- The face of a control panel: it shows a display and passes finger presses to five switches, with gloves on.
- Datum: middle of the lower edge, y up the panel.
- It lies in a recess 77.9 x 55.9 mm, 0.3 mm deep, with corner radii of 5.2 mm below and 2.2 mm above.
- Clear pane: 71 x 17 mm, centred at y 38.5, flush with the recess floor. Its rim must be sealed.
- Switch plungers, 3.5 mm wide, at (−25, 16), (−10.5, 21.5), (−10.5, 10.5), (4, 16) and (23, 14), the last for start. They stand 0.25 mm above the recess floor, travel 0.25 mm and need 1.3 N.
- Under them the floor drops 0.8 mm over 65 x 22 mm, centred at y 15.5.
- Wiped with ethanol; no openings for liquid. Yearly need: 4,000.

A single polyester film covers the recess, so there are no gaps round the keys. At 0.26 mm thick it ends just below the panel's surface, where a cloth won't catch its edge. It measures 77.5 x 55.5 mm, with 0.2 mm of play all round.

The keys are embossed warm by 0.4 mm. That lifts the film's underside 0.15 mm clear of the plungers, so no switch is held down at rest; a press then takes 0.15 + 0.25 = 0.4 mm. The flanks slope at 45°.

For gloved fingers the pads are 9 mm wide, and start is 13 mm. The two switches 11 mm apart share one long pad, as separate round ones would leave only 2 mm between them.

The window, 65 x 11 mm, leaves 3 mm of the pane's rim for adhesive. Outline and window are trimmed after forming.

The part in build123d (millimetres):

```python
"""Overlay."""

from build123d import *

OVERLAY_W = 77.5
OVERLAY_H = 55.5
LOW_R = 5
HIGH_R = 2
FILM = 0.26
WINDOW_W, WINDOW_H, WINDOW_Y, WINDOW_R = 65, 11, 38.5, 0.6
KEY_D, START_D, EMBOSS = 9, 13, 0.4
KEYS = {"program": (-25, 16), "up": (-10.5, 21.5), "down": (-10.5, 10.5), "next": (4, 16), "start": (23, 14)}


def overlay_outline(grow=0):
    with BuildSketch() as outline:
        with Locations((0, OVERLAY_H / 2)):
            Rectangle(OVERLAY_W + 2 * grow, OVERLAY_H + 2 * grow)
        fillet(outline.vertices().group_by(Axis.Y)[0], LOW_R + grow)
        fillet(outline.vertices().group_by(Axis.Y)[-1], HIGH_R + grow)
    return outline.sketch


def key_pads():
    (x, up), (_, down) = KEYS["up"], KEYS["down"]
    with BuildSketch() as pads:
        with Locations(KEYS["program"], KEYS["next"]):
            Circle(KEY_D / 2)
        with Locations(KEYS["start"]):
            Circle(START_D / 2)
        with Locations((x, (up + down) / 2)):
            SlotCenterToCenter(up - down, KEY_D, rotation=90)
    return pads.sketch


with BuildPart() as overlay:
    with BuildSketch():
        add(overlay_outline())
        with Locations((0, WINDOW_Y)):
            RectangleRounded(WINDOW_W, WINDOW_H, WINDOW_R, mode=Mode.SUBTRACT)  # over the clear pane
    extrude(amount=FILM)
    extrude(Pos(Z=FILM) * key_pads(), EMBOSS, taper=45)
    extrude(key_pads(), EMBOSS, taper=45, mode=Mode.SUBTRACT)

result = overlay.part
```
